- Datum: this finger segment's own pivot, x toward the fingertip, +z toward the palm.
- Job: it joins a robot finger's root segment to its tip and lets the tip's pull link run through it.
- Root side: a fork with 10.4 mm between cheeks, outside Ø19.5, cheeks rounded to 9.25 mm, with a fixed Ø3 pin. A 3 mm thick link bends the segment; it pulls at (−4.2, −4.2).
- Tip side: the next pivot is at x = 37. The tip's joint end is 10 mm wide, reaches back 9.5 mm and turns freely on a Ø3 pin. The tip starts at Ø18.5.
- Second link, 3 thick and 2.6 wide: from a pin on the root segment at (−3.5, 4.2) to the tip at (32.8, −4.2).
- Motion: 0 to 72°; the tip bends another 62°.
- Load: up to about 20 N at the fingertip, 72 mm away.
- 40 a year.

The difficulty is the second link, which has to cross the segment from above one pivot to below the next. So the piece is a tube with a tongue at one end and a fork at the other. I turn it from 7075-T6 bar, Ø19.5 falling to Ø18.5 to meet both neighbours, and bore it Ø10.2 from the tip's side to x = 12. The ends are milled, and the pin holes reamed in a jig.

The tongue is 10 mm wide, with a 3.4 mm slot for the first link and a lever that carries its pin. Its top is cut away round the second link's fixed pin, so the segment can bend beneath it. A further slot, to x = 14, lets that link drop into the bore.

The fork opens 10.4 mm wide and begins 12 mm before the next pivot, enough for the tip's joint end. Its cheeks are about 4 mm thick at mid-height and rounded about the pivot. Their Ø2.98 holes grip the pin, and the tip turns on it.

The model, in OpenSCAD:

```openscad
// Middle phalanx.

$fn = 96;

length = 37;
inner = 19.5;  // diameter at the end that is nearer the palm
outer = 18.5;

TONGUE = 10;
FORK = 10.4;
FORK_DEEP = 12;
FORK_R = 2.1;
CHANNEL = 10.2;
LINK_SLOT = 3.4;
SLOT_R = 1.6;
LEVER_SLOT = 8.5;     // where the tongue's slot ends
LINK_WAY = [14, -3];  // end and floor of the way from there into the channel
FINGER_PIN = 3;
PIN_PLAY = 0.03;
PIN_GRIP = 0.02;
LEVER = polar(6, -135);  // where a link pulls on the next phalanx

function polar(radius, angle) = radius * [cos(angle), sin(angle)];
function unit(v) = v / norm(v);
function xy(c) = [c[0], c[1]];

// The points of one corner b between a and c, rounded by radius r.
function arc(a, b, c, r) =
    let (
        u = unit(a - b),
        v = unit(c - b),
        half = acos(u * v) / 2,
        centre = b + unit(u + v) * r / sin(half),
        start = b + u * r / tan(half) - centre,
        from = atan2(start[1], start[0]),
        sweep = (cross(u, v) < 0 ? 1 : -1) * (180 - 2 * half),
        steps = ceil($fn * abs(sweep) / 360)
    )
    [for (i = [0 : steps]) centre + polar(r, from + sweep * i / steps)];

// An outline of corners [u, v] or [u, v, radius].
function rounded(corners) =
    let (n = len(corners))
    [for (i = [0 : n - 1])
        let (b = corners[i])
        each len(b) > 2
            ? arc(xy(corners[(i + n - 1) % n]), xy(b), xy(corners[(i + 1) % n]), b[2])
            : [b]];

// What is left of the phalanx, seen from the side: an eye and a lever, under the pin that anchors the next link.
tongue_outline = [
    [90, 40], [inner / 2, 40], [inner / 2, 1, SLOT_R], [3.7, 1, SLOT_R],
    [2.1, 3.7, 3.5], [-1.5, 3.7, 3.5], [-10.3, -5.1, 2], [-6, -9.5, 4],
    [24, -17], [90, -17]
];

// The room for the fork's cheek.
tongue_flank = [
    [inner / 2, 20], [-20, 20], [-20, -inner / 2],
    [inner / 2, -inner / 2, inner / 2]
];

// Extrudes a side view (x, z) across the finger, half of it to each side.
module across(wide) {
    rotate([90, 0, 0])
        linear_extrude(wide, center = true)
            children();
}

// A hole for a pin through the finger, at point (x, z).
module drilled(point, diameter) {
    translate([point[0], 0, point[1]])
        rotate([90, 0, 0])
            cylinder(d = diameter, h = 30, center = true);
}

module slit(x, wide, radius, floor = -20) {
    translate([0, 0, floor])
        linear_extrude(20 - floor)
            offset(r = radius)
                offset(delta = -radius)
                    translate([x[0], -wide / 2])
                        square([x[1] - x[0], wide]);
}

module flanks() {
    for (side = [1, -1])
        translate([0, side * (TONGUE / 2 + 5), 0])
            across(10)
                polygon(rounded(tongue_flank));
}

// The round body with its channel; points are (radius, x).
module body() {
    rotate([0, 90, 0])
        rotate_extrude()
            polygon([
                [outer / 2, length + outer / 2],
                [outer / 2, length - outer / 2],
                [inner / 2, FORK_DEEP],
                [inner / 2, -12],
                [0, -12],
                [0, FORK_DEEP - 0.3 * CHANNEL],
                [CHANNEL / 2, FORK_DEEP],
                [CHANNEL / 2, length + outer / 2]
            ]);
}

// Its cheeks are round about the next phalanx's pivot.
module outer_fork() {
    slit([length - FORK_DEEP, length + 20], FORK, FORK_R);
    across(30)
        translate([length, 0])
            difference() {
                translate([0, -15])
                    square([20, 30]);
                circle(outer / 2 - 0.5);
            }
    drilled([length, 0], FINGER_PIN - PIN_GRIP);
}

difference() {
    intersection() {
        body();
        across(30)
            polygon(rounded(tongue_outline));
    }
    flanks();
    slit([-20, LEVER_SLOT], LINK_SLOT, SLOT_R);
    drilled([0, 0], FINGER_PIN + PIN_PLAY);
    drilled(LEVER, FINGER_PIN - PIN_GRIP);
    slit([-20, LINK_WAY[0]], LINK_SLOT, SLOT_R, LINK_WAY[1]);
    outer_fork();
}
```
